We need the upper body shell of a folding camera drone, 30,000 a year. It closes the hull, holds the front arms' pivots from above and carries the flight board.

Datum: centreline, midway between the rotors; y aft, z up, in mm.
- Hull: 41.4 wide, from y -112.5 to 60, with shoulders round the front pivots that reach x ±38.3 between y -72 and -46 and end at y -28; its upper edge is at z 54, and at z 39 ahead of y -75. Fixing points: (±17.3, 45), screwed from above, and (±17.4, -85), from below. All screws are 1.7 mm thread-forming ones.
- Front arms: 17 mm knuckles at (±27.5, -54.5), top face z 58.3, on posts with a 3.7 bore open at the top and a screw from below. The arms swing 120 degrees, from 32 degrees ahead of square to 88 aft. A hard landing on one leg puts up to about 170 N sideways on that post's top.
- Flight board: 30 x 109, underside z 70, holes at (±12, -45.5) and (±12, 54.5). Leads come up to it from below: the arms', of 1.3 mm wires, past its sides at y -29.8 and 33, the gimbal's and the video module's past its front edge.
- Battery, sliding in from the tail: 28.6 wide, top z 66.2, with a central rib 1.6 wide up to z 67.5.
- Canopy: rim z 67.5, rising forward at 30 degrees ahead of y -69; fixed at (0, -1) and (0, 33), z 73.6.

The shell has to be roof, deck and upper hinge support at once, so I mould it in one piece of PC-ABS with walls of 1.2 to 1.3 mm, drawn upward.

- The deck's underside is at z 66.3, 0.1 mm over the battery. A slot 1.8 mm wide leaves the battery's rib 0.1 mm on each side and flares at the tail to catch it.
- In each shoulder a 3.6 mm boss enters the arm's post, so the landing's 170 N is shared between hull and shell. Two ribs end 0.05 mm over the knuckle and keep it down.
- The shoulder's opening follows the arm's 120 degree sweep.
- Bosses 2.5 mm high lift the flight board to z 70. Two more, 6.1 mm high, take the canopy, so it comes off alone.
- Six low lips along the deck's edges locate the canopy.
- Inside corners have a 0.6 mm radius, half a wall, to lower the stress there.

The model, in CadQuery:

```python
"""Upper shell."""

import math
import cadquery as cq

WALL, DRAFT = 1.2, 0.7
PILOT = 1.35
CLEAR = 1.9
BOSS = 3.6
GRIP = 6.2
COVE, RIB_COVE = WALL / 2, WALL / 3  # the radius of the inside corners between walls, and at the roots of ribs and bosses
FRONT_PIVOT, FRONT_ANGLE = (27.5, -54.5), -32
FOLD = 120
HALF = 20.7
NOSE_SEAM = 39
SEAM = 54
SHOULDER_TOP = 66
DECK = 67.5
NOSE_Y = -112.5
STEP_Y = -73.6
SHOULDER_END = -28
TAIL_Y = 60
GRIP_END = 82
CROWN = [(37, 20.9, NOSE_Y - 0.2, GRIP_END + 0.2, 7, 2), (44, 20.8, NOSE_Y + 0.1, GRIP_END, 7, 2), (51, 20.7, -111.6, 81.8, 7.5, 2), (57, 20.6, -108.8, 81.5, 8, 2.2),
         (62, 20.4, -103.8, 81.1, 9, 2.4), (67, 20.1, -96, 80.4, 10, 2.6), (71, 19.6, -87, 79, 11, 2.8), (75, 18.8, -76.5, 75, 11.5, 2.8), (78.5, 17.5, -65, 65, 11.5, 2.6),
         (81.5, 15.3, -52, 48, 10.5, 2.2), (83.5, 12, -40, 28, 8.5, 1.7), (84.7, 8, -29.5, 9, 5.5, 1.1), (85.3, 4, -21, -6, 2.8, 0.5)]
NOSE_TAPER, TAIL_TAPER, TAIL_CORNER = (2.3, 28), (4, 22), 7  # in plan: by how much, over what length
CANOPY_SEAM = [(-87, 78), (-69, DECK)]
SHOULDER = [(15, -72.6), (38.3, -72, 5.5), (38.3, -46.5, 7), (26.4, -41, 2), (25.8, SHOULDER_END, 4.3), (15, SHOULDER_END)]
SHOULDER_EDGE = 4
HOOD_SCREWS = [(17.4, -85), (-17.4, -85)]
FLANK_SCREWS = [(17.3, 45), (-17.3, 45)]  # from the deck, under the canopy
CANOPY_SCREWS, CANOPY_SEAT = [(0, -1), (0, 33)], 73.6  # from above, so that the canopy comes off alone
FLIGHT_Z = 70
FLIGHT_HALF = 15
FLIGHT_SCREWS = [(s * 12, y) for s in (1, -1) for y in (-45.5, 54.5)]  # the rear pair stands beside the battery plug
ARM_PLUG_Y = {"front": -29.8, "rear": 33}
KNUCKLE_H = 11.3
GRIP_GAP = 1.2
ARM = dict(knuckle=47, faces=(-6.3, 1), grip=((22.6, -45.2), -25, 2.6))
PACK_HALF = 14.3
GUIDE_Y = 49
GUIDE_HALF = 0.8
GUIDE_PLAY = 0.1


def polar(radius, angle, centre=(0, 0)):
    return centre[0] + radius * math.cos(math.radians(angle)), centre[1] + radius * math.sin(math.radians(angle))


def outline(points, inset=0.0, z=0.0):
    """A closed wire through corners (x, y) or (x, y, radius), moved in by inset."""
    ps = [cq.Vector(p[0], p[1], z) for p in points]
    turn = math.copysign(1, sum(a.x * b.y - a.y * b.x for a, b in zip(ps, ps[1:] + ps[:1])))
    corners = []
    for k, p in enumerate(ps):
        a, b = (p - ps[k - 1]).normalized(), (ps[(k + 1) % len(ps)] - p).normalized()
        inward = cq.Vector(-a.y - b.y, a.x + b.x, 0) * (turn / (1 + a.dot(b)))
        tip = p + inward * inset
        if len(points[k]) < 3:
            corners.append([tip])
            continue
        convex = math.copysign(1, a.cross(b).z) * turn
        radius, half = max(points[k][2] - convex * inset, 0.2), math.acos(a.dot(b)) / 2
        crest = tip + inward.normalized() * (convex * radius * (1 / math.cos(half) - 1))
        corners.append([tip - a * (radius * math.tan(half)), crest, tip + b * (radius * math.tan(half))])
    edges = []
    for here, there in zip(corners, corners[1:] + corners[:1]):
        edges += [cq.Edge.makeThreePointArc(*here)] if len(here) == 3 else []
        edges.append(cq.Edge.makeLine(here[-1], there[0]))
    return cq.Wire.assembleEdges(edges)


def lean(height, draft=DRAFT):
    return abs(height) * math.tan(math.radians(draft))


def prism(points, z0, z1, inset=0.0, draft=DRAFT):
    """The outline, true at z0, extruded to z1 and narrowing by the draft."""
    if not draft:
        return cq.Solid.extrudeLinear(outline(points, inset, z0), [], cq.Vector(0, 0, z1 - z0))
    return cq.Solid.makeLoft([outline(points, inset, z0), outline(points, inset + lean(z1 - z0, draft), z1)], True)


def along_x(points, x0=-60, x1=60):
    """An outline in y and z, extruded along x."""
    return cq.Workplane("YZ", origin=(x0, 0, 0)).polyline(points).close().extrude(x1 - x0)


def along_y(points, y0=-60, y1=60):
    """An outline in x and z, extruded along y."""
    return cq.Workplane("XZ", origin=(0, y0, 0)).polyline(points).close().extrude(y0 - y1)


def span(x0, x1, y0, y1, radius=None):
    return [(x, y, radius) if radius else (x, y) for x, y in ((x0, y0), (x1, y0), (x1, y1), (x0, y1))]


def rect(x, y, width, length, radius=None):
    return span(x - width / 2, x + width / 2, y - length / 2, y + length / 2, radius)


def block(x0, x1, y0, y1, z0, z1):
    return prism(span(x0, x1, y0, y1), z0, z1, draft=0)


def peg(at, z0, z1, d, draft=0):
    """An upright round of diameter d at its start, narrowing by the draft."""
    start, way, height = cq.Vector(*at, z0), cq.Vector(0, 0, math.copysign(1, z1 - z0)), abs(z1 - z0)
    if draft:
        return cq.Solid.makeCone(d / 2, d / 2 - lean(height, draft), height, start, way)
    return cq.Solid.makeCylinder(d / 2, height, start, way)


def boss(at, tip, root, d=BOSS):
    """A peg that has its size at the tip and grows toward its root."""
    return peg(at, tip, root, d, -DRAFT)


def both(*solids):
    """The solids on the right, and their mirror images on the left."""
    return [*solids, *(s.mirror("YZ") for s in solids)]


def group(*solids):
    return cq.Workplane().add(list(solids))


def coved(room, where):
    """A room with the corners rounded whose middles lie where it says, so that the walls round it meet in a radius."""
    return room.faces("#X").edges().filter(lambda edge: where(edge.Center())).fillet(COVE)


def hinge_point(u, v, folded=False):
    """A point of the right arm in the body's plan, with the arm open or folded."""
    return polar(math.hypot(u, v), math.degrees(math.atan2(v, u)) + FRONT_ANGLE + FOLD * folded, FRONT_PIVOT)


# The middle of the arm's swing, from which the ribs over the knuckle are set out.
RING_ANGLE = FRONT_ANGLE + FOLD / 2
PIVOT_SEAT = ARM["knuckle"] + 6


def swept():
    """The plan that an arm's tongue sweeps; its two straight sides are the stops in the hull, and the shell stands 0.02 behind them."""
    open_face, shut_face = ARM["faces"]
    return [hinge_point(0, open_face), hinge_point(26, open_face), polar(45, RING_ANGLE, FRONT_PIVOT),
            hinge_point(26, shut_face, True), hinge_point(0, shut_face, True)]


def wire_grip(roof):
    """Two ribs over a knuckle that pinch the arm's wires, so that their plug and solder joints take no pull."""
    at, heading, width = ARM["grip"]
    tip = ARM["knuckle"] + KNUCKLE_H + 0.7
    place = cq.Location((*at, 0), (0, 0, 1), heading)
    return [prism(rect(0, s * (GRIP_GAP + width) / 2, 1.3, width), tip, roof, draft=-0.55).moved(place) for s in (1, -1)]


def pivot_boss(roof):
    """The boss that enters the post from above, with the ribs that the knuckle bears on."""
    x, y = FRONT_PIVOT
    rib = prism(span(1, 7.6, -0.7, 0.7), ARM["knuckle"] + KNUCKLE_H + 0.05, roof, draft=-DRAFT)
    ribs = [rib.moved(cq.Location((x, y, 0), (0, 0, 1), RING_ANGLE + a)) for a in (120, 240)]

    def meets_rib(edge):
        # upright and on the boss, but not the boss's own seam at +x
        c = edge.Center()
        return edge.BoundingBox().zlen > 1 and math.hypot(c.x - x, c.y - y) < 2.5 and c.x < x + 1.5

    star = cq.Workplane(obj=boss(FRONT_PIVOT, PIVOT_SEAT + WALL, roof)).union(group(*ribs))
    return star.edges().filter(meets_rib).fillet(COVE).val()


def crown_plan(half, nose, tail, corner, bow):
    """A level of the body in plan: the five corners of the nose, then the four of the tail."""
    size = half / HALF
    front, back = half - NOSE_TAPER[0] * size, half - TAIL_TAPER[0] * size
    fore, aft = nose + bow + NOSE_TAPER[1] * size**1.3, tail - TAIL_TAPER[1] * size**1.3
    side = [(front, nose + bow, corner * 0.85), (half, fore, 90 * size), (half, aft, 20 * size), (back, tail, TAIL_CORNER * size)]
    left = [(-x, y, r) for x, y, r in side[::-1]]
    return left[2:] + [(0, nose - 0.4 * bow, 0.08 * half * half / bow)] + side + left[:2]


def crown(wall=0.0):
    """The skin from the hood over the back to the battery's grip; with a wall, the room under it."""
    wires = []
    for k, (z, half, nose, tail, corner, bow) in enumerate(CROWN):
        below, above = CROWN[max(k - 1, 0)], CROWN[min(k + 1, len(CROWN) - 1)]
        step = [wall * math.tan(math.atan2(above[0] - below[0], abs(above[i] - below[i])) / 2) for i in (1, 2, 3)]
        wires.append(outline(crown_plan(half - step[0], nose + step[1], tail - step[2], corner - step[0], bow), z=z - wall))
    return cq.Solid.makeLoft(wires)


TOP_SEAM = [(-125, NOSE_SEAM), (STEP_Y - 1.5, NOSE_SEAM), (STEP_Y, SEAM)]


def shoulder(inset=0.0):
    """The right shoulder from the seam up; with an inset, the room in it."""
    solid = prism(SHOULDER, SEAM - bool(inset), SHOULDER_TOP - inset, inset)
    return cq.Workplane(obj=solid).faces(">Z").edges().fillet(SHOULDER_EDGE - inset).val()


def shoulder_slot():
    """The opening in the right shoulder that the front arm swings in, above the seam."""
    sill = ARM["knuckle"] + KNUCKLE_H + 0.2
    return prism(swept(), sill, SEAM - 2, inset=-0.02, draft=-DRAFT)


def under_canopy(drop=0.0):
    """All that lies under the canopy's rim and ahead of the tail, or under the deck."""
    (y0, z0), (y1, z1) = CANOPY_SEAM
    tail = TAIL_Y - 0.3 - drop
    return along_x([(-125, 30), (tail + lean(DECK - 30) - 0.2, 30), (tail - 0.2, z1 - drop), (y1 - 0.3 * drop, z1 - drop), (y0 - 0.3 * drop, z0 - drop), (-125, z0 - drop)])


def shell_room():
    room, start = cq.Workplane(obj=crown(WALL + 0.1)).intersect(under_canopy(WALL)), CANOPY_SEAM[1][0] + 0.5
    hood = coved(room.intersect(block(-30, 30, -125, start, 30, 90)), lambda at: at.z > DECK and at.y < start - 1)  # under the hood
    deck = coved(room.intersect(block(-30, 30, start, 70, SEAM - 4, 90)), lambda at: at.z > SEAM and at.y > start + 0.1)  # under the deck
    return hood.union(deck).union(group(*both(shoulder(WALL + 0.1))))


def wall_boss(at, tip, root):
    """A boss that is joined fully to the flank."""
    x, y = at
    out, side = math.copysign(HALF - 0.8, x), x - math.copysign(1.65, x)
    return prism([(side, y - 1.65, 1.5), (out, y - 1.65), (out, y + 1.65), (side, y + 1.65, 1.5)], tip, root, draft=-0.55)


def shell_mouth():
    side = [(PACK_HALF + 0.5, SEAM - 1), (PACK_HALF + 0.3, DECK - WALL)]
    return along_y(side + [(-x, z) for x, z in side[::-1]], TAIL_Y - 3, TAIL_Y + 3)


def deck_holes():
    """For the plugs of the four arms, and for those of the gimbal and the video module."""
    return both(*(prism(rect(FLIGHT_HALF + 0.4, y, 5.4, 13, 1.5), DECK - 2, DECK + 1, draft=0) for y in ARM_PLUG_Y.values())) + [prism(rect(0, -59.5, 20, 11, 2), DECK - 2, DECK + 1, draft=0)]


def guide_slot():
    """Centres the battery's rib."""
    half = GUIDE_HALF + GUIDE_PLAY
    side = [(half, GUIDE_Y - 1, 0.5), (half, TAIL_Y - 2), (half + 0.7, TAIL_Y - 0.4), (half + 0.7, TAIL_Y + 1)]
    return prism(side + [(-p[0], *p[1:]) for p in side[::-1]], DECK - 2, DECK + 1, draft=0)


def at_root(edge):
    """Whether an edge lies at the root of a boss on the deck, or of a pivot boss and its ribs under the shoulder."""
    c = edge.Center()
    if abs(c.z - DECK) < 0.01:
        return edge.geomType() == "CIRCLE"
    return abs(c.z - (SHOULDER_TOP - WALL - 0.1)) < 0.01 and 20.2 < abs(c.x) < 30 and -62.6 < c.y < -49.4


def make_upper_shell():
    """Hood, upper shoulders and the deck that carries the flight board."""
    skin = crown(WALL / 2)
    bosses = [wall_boss(at, NOSE_SEAM, 70) for at in HOOD_SCREWS] + [boss(at, SEAM, DECK - 0.6, 5.4) for at in FLANK_SCREWS]
    bosses = [b.intersect(skin) for b in bosses]

    p = (
        cq.Workplane(obj=crown())
        .intersect(under_canopy())
        .intersect(along_x([*TOP_SEAM, (70, SEAM), (70, 90), (-125, 90)]))
        .union(group(*both(shoulder())))
        .cut(shell_room())
        .cut(shell_mouth())
        .cut(group(*both(shoulder_slot())))
    )

    rooted = both(pivot_boss(SHOULDER_TOP - 0.6))
    rooted += [boss(at, FLIGHT_Z, DECK - 0.6) for at in FLIGHT_SCREWS]
    rooted += [boss(at, CANOPY_SEAT, DECK - 0.6) for at in CANOPY_SCREWS]
    p = p.union(group(*rooted)).edges().filter(at_root).fillet(RIB_COVE)

    p = p.union(group(*bosses, *both(*wire_grip(SHOULDER_TOP - 0.6))))
    lips = both(*(prism(span(17.45, 18.6, y, y + 12), DECK - 0.5, DECK + 1.2, draft=0) for y in (-56, -20, 14)))  # lips that locate the canopy
    p = p.union(group(*lips))

    pilots = [peg(at, NOSE_SEAM - 1, NOSE_SEAM + 9, PILOT) for at in HOOD_SCREWS]
    pilots += [peg(at, DECK - 0.3, CANOPY_SEAT + 1, PILOT) for at in CANOPY_SCREWS]
    pilots += both(peg(FRONT_PIVOT, SEAM - 1, PIVOT_SEAT + WALL + GRIP, PILOT))
    pilots += [peg(at, DECK - 2, FLIGHT_Z + 1, PILOT) for at in FLIGHT_SCREWS]
    p = p.cut(group(*pilots)).cut(group(*deck_holes(), guide_slot()))

    p = p.cut(group(*(peg(at, SEAM + WALL, DECK + 0.1, 3.35, -0.55) for at in FLANK_SCREWS)))
    return p.cut(group(*(peg(at, SEAM - 1, SEAM + 2, CLEAR) for at in FLANK_SCREWS)))


result = make_upper_shell()
```
